A belt pulley's shaft runs in two ball bearings, one at each side of a housing. This part closes one side and keeps the bearing in. The housing's face is 46 mm square, with M3 threads 7 mm deep on a 26 x 26 mm square around the 22 mm bearing bore. The bearing's outer ring lies 2.5 mm below the face. Its inner ring, 13.8 mm across, turns and must not be touched. Both sides together should leave the shaft 0.1 to 0.3 mm of end play, and the opposite side is closed in the same way. A bought 14 mm blanking plug shuts the centre. Axial loads are small. The yearly need is 120.

Everything that matters here is round and concentric, so the cover is turned from 6061, from the spigot side, then faced, drilled and anodised.

The spigot is 21.9 mm across, so it enters the 22 mm bore and centres the cover. It is 2.4 mm long against a 2.5 mm recess. That leaves 0.1 mm a side, or 0.2 mm of end play for the shaft, and the cover never clamps the bearing. Its 18.5 mm bore leaves a 1.7 mm rim that faces the outer ring and stays clear of the 13.8 mm inner ring.

The flange is 44 mm across, inside the housing's 46 mm, and leaves 1.9 mm of metal outside each 3.4 mm screw hole. At 3 mm thick it gives an M3 x 8 screw 5 mm of thread. The 14 mm hole takes the plug.

The model, in FreeCAD:

```python
"""Bearing cover."""

import FreeCAD as App
import Part
from FreeCAD import Vector

CLEAR = {3: 3.4, 4: 4.5, 5: 5.5, 6: 6.6, 8: 9}
LEAD_IN = 0.5
COVER_D, COVER_T, PLUG_D = 44, 3, 14
SPIGOT_D, SPIGOT_H, SPIGOT_BORE = 21.9, 2.4, 18.5  # leaves the shaft 0.2 of end float


def grid(dx, dy, x=0, y=0):
    return [(x + i * dx / 2, y + j * dy / 2) for i, j in ((-1, -1), (1, -1), (1, 1), (-1, 1))]


COVER_SCREWS = grid(26, 26)

part = Part.makeCylinder(COVER_D / 2, COVER_T)
part = part.makeChamfer(LEAD_IN, [e for e in part.Edges if e.CenterOfMass.z > COVER_T - 0.01])
spigot = Part.makeCylinder(SPIGOT_D / 2, SPIGOT_H, Vector(0, 0, -SPIGOT_H))
part = part.fuse(spigot).removeSplitter()

holes = [
    Part.makeCylinder(PLUG_D / 2, COVER_T + SPIGOT_H, Vector(0, 0, -SPIGOT_H)),
    Part.makeCylinder(SPIGOT_BORE / 2, SPIGOT_H, Vector(0, 0, -SPIGOT_H)),
]
holes += [Part.makeCylinder(CLEAR[3] / 2, COVER_T, Vector(x, y, 0)) for x, y in COVER_SCREWS]
for hole in holes:
    part = part.cut(hole)

result = part.removeSplitter()
Part.show(result)
```
